The front and top of a generator's hot-air outlet, 1,500 a year. Positions run back from the front plane, sideways from the centreline and up from the pad.

- Base: top at 161 mm, M6 bolts at 13 mm back, 454.5 mm out. Its end member's face is 90 mm back; no hand may reach in over it from below.
- Roof: front face 575 mm back, top at 1,393 mm; M6 threads at 1,380 mm, on the centreline and 300 mm out.
- Side panels at 467.5 mm take M6 screws into this part: 13 mm back at 204, 778 and 1,354 mm up; 1,380 mm up at 43, 300 and 557 mm back.
- Two exhaust stacks, 140 mm square, 261 mm back and 250 mm out, each on four M6 bolts 57 mm from its axis. A 63.5 mm pipe rises through each, with cooling air round it.
- About 1.2 m³/s leaves through the front.
- Rain; no 12 mm finger.
- Press width 1,270 mm.

Front and top are one sheet, folded at the upper edge, so there is no seam there to leak. The flat blank is about 1.9 × 1.0 m and fits the press. It is 1.5 mm DC01 steel, punched, folded and powder coated. The top has no beam under it and carries the stacks; steel is three times as stiff as aluminium.

252 louvres, in seven columns of 36, open downward by 6.5 mm. They shed rain and stop fingers. Together they give about 0.14 m², so air leaves at some 8.5 m/s. They stay 38 mm from the side edges, clear of the bends.

Lips of 25 mm along the sides and top hold clinch nuts for the side panels, which then come off from outside. A lip at the back of the top bolts to the roof. The bottom flange runs 100 mm back, over the end member, and closes the gap to a hand.

A 98 mm hole under each stack leaves 17 mm round the pipe for air.

CAD program (FreeCAD, mm):

```python
"""Discharge duct. x runs sideways from the centreline, y up from 777 mm above the pad, z back from the front plane."""

import FreeCAD as App
import Part
from FreeCAD import Vector

WIDTH, BASE, TOP = 935, 161, 1393
HALF = WIDTH / 2
T = 1.5  # panel sheet
BEND = 2 * T  # outside radius of a bend
DEPTH = 25
DUCT, EDGE = 600, 13  # length of the duct's sides; a screw's distance from a panel's edge
ROOF_X = DUCT - DEPTH
SIDE_ZS, SIDE_TOP_XS = (204, 778, 1354), (43, 300, 557)
LOUVRE_L, LOUVRE_W, LOUVRE_H = 96, 14, 8
LOUVRE_PITCH, BANK, BANK_PITCH, COLUMN_GAP = 19.5, 6, 122, 31
DUCT_LOUVRE_Z = 633
STACK, STACK_X, STACK_Y = 140, 261, 250
STACK_VENT = 98  # lets fan air up the stack
CLEAR = 7
CLINCH = 8.7
END_X = 90
MID_Z = (BASE + TOP) / 2
SIDES = (-1, 1)

X, Y, Z = Vector(1, 0, 0), Vector(0, 1, 0), Vector(0, 0, 1)


def bent(middle, outside, inside, length):
    """A bent sheet between its outside and inside lines, centred on the placement `middle`."""
    outline = outside + inside[::-1] + outside[:1]
    profile = Part.makePolygon([Vector(x, y, -length / 2) for x, y in outline])
    sheet = Part.Face(profile).extrude(Vector(0, 0, length))
    for line, r in ((outside, BEND), (inside, T)):
        corners = [Vector(x, y, 0) for x, y in line[1:-1]]
        edges = [
            edge
            for edge in sheet.Edges
            if any(edge.CenterOfMass.isEqual(corner, 1e-4) for corner in corners)
        ]
        sheet = sheet.makeFillet(r, edges)
    sheet.Placement = middle
    return sheet


def banks(count, low):
    return [low + bank * BANK_PITCH + k * LOUVRE_PITCH for bank in range(count) for k in range(BANK)]


def louvres(body, columns, ys, l=LOUVRE_L):
    """Hoods that stand out of the face and open downward, in rows at ys."""
    hood = Part.makeWedge(
        -l / 2, 0, -LOUVRE_W / 2, -LOUVRE_W / 2, LOUVRE_H - l / 2,
        l / 2, LOUVRE_H, LOUVRE_W / 2, -LOUVRE_W / 2, l / 2 - LOUVRE_H,
    )
    hood.rotate(Vector(0, 0, 0), X, -90)
    xs = [(k - (columns - 1) / 2) * (l + COLUMN_GAP) for k in range(columns)]
    hoods = [hood.translated(Vector(x, y, 0)) for x in xs for y in ys]
    hollows = [h.translated(Vector(0, 0, T)) for h in hoods]
    return body.fuse(hoods).cut(hollows)


SILL = END_X + 10  # reaches over the end member, so that no hand gets in from below

height = TOP - BASE
end = height / 2

# front sheet with its side flanges
front = bent(
    App.Placement(Vector(0, 0, 0), App.Rotation(X, 90)),
    [(-HALF, DEPTH), (-HALF, 0), (HALF, 0), (HALF, DEPTH)],
    [(T - HALF, DEPTH), (T - HALF, T), (HALF - T, T), (HALF - T, DEPTH)],
    height - 2 * BEND,
)

# sill, front and top in one strip
strip = bent(
    App.Placement(Vector(0, 0, 0), App.Rotation(Vector(1, 1, 1), 120)),
    [(-end, SILL), (-end, 0), (end, 0), (end, ROOF_X), (end - DEPTH, ROOF_X)],
    [(T - end, SILL), (T - end, T), (end - T, T), (end - T, ROOF_X - T), (end - DEPTH, ROOF_X - T)],
    WIDTH - 2 * BEND,
)

# side flanges of the top
roof = bent(
    App.Placement(Vector(0, 0, (ROOF_X + DEPTH) / 2), App.Rotation()),
    [(-HALF, end - DEPTH), (-HALF, end), (HALF, end), (HALF, end - DEPTH)],
    [(T - HALF, end - DEPTH), (T - HALF, end - T), (HALF - T, end - T), (HALF - T, end - DEPTH)],
    ROOF_X - DEPTH - 4 * T,
)

duct = front.fuse(strip).fuse(roof).removeSplitter()

# screws in the top's rear flange
duct = duct.cut([
    Part.makeCylinder(CLEAR / 2, 2 * DEPTH, Vector(x, end - EDGE, ROOF_X - DEPTH), Z)
    for x in (-300, 0, 300)
])

# screws in the sill
duct = duct.cut([
    Part.makeCylinder(CLEAR / 2, WIDTH, Vector(s * (HALF - EDGE), 0, EDGE), -Y)
    for s in SIDES
])

# feet and vents of the stacks, in the top
foot = STACK / 2 - EDGE
feet = [
    (s * STACK_Y + dx, STACK_X + dz)
    for s in SIDES
    for dx, dz in ((foot, 0), (0, foot), (-foot, 0), (0, -foot))
]
duct = duct.cut([Part.makeCylinder(CLEAR / 2, WIDTH, Vector(x, 0, z), Y) for x, z in feet])
duct = duct.cut([
    Part.makeCylinder(STACK_VENT / 2, WIDTH, Vector(s * STACK_Y, 0, STACK_X), Y)
    for s in SIDES
])

# clinch nuts in the side flanges
nuts = [(z - MID_Z, EDGE) for z in SIDE_ZS] + [(end - EDGE, x) for x in SIDE_TOP_XS]
duct = duct.cut([
    Part.makeCylinder(CLINCH / 2, 2 * WIDTH, Vector(-WIDTH, y, z), X)
    for y, z in nuts
])

duct = louvres(duct, 7, banks(6, DUCT_LOUVRE_Z - BASE - height / 2))

result = duct.removeSplitter()
Part.show(result)
```
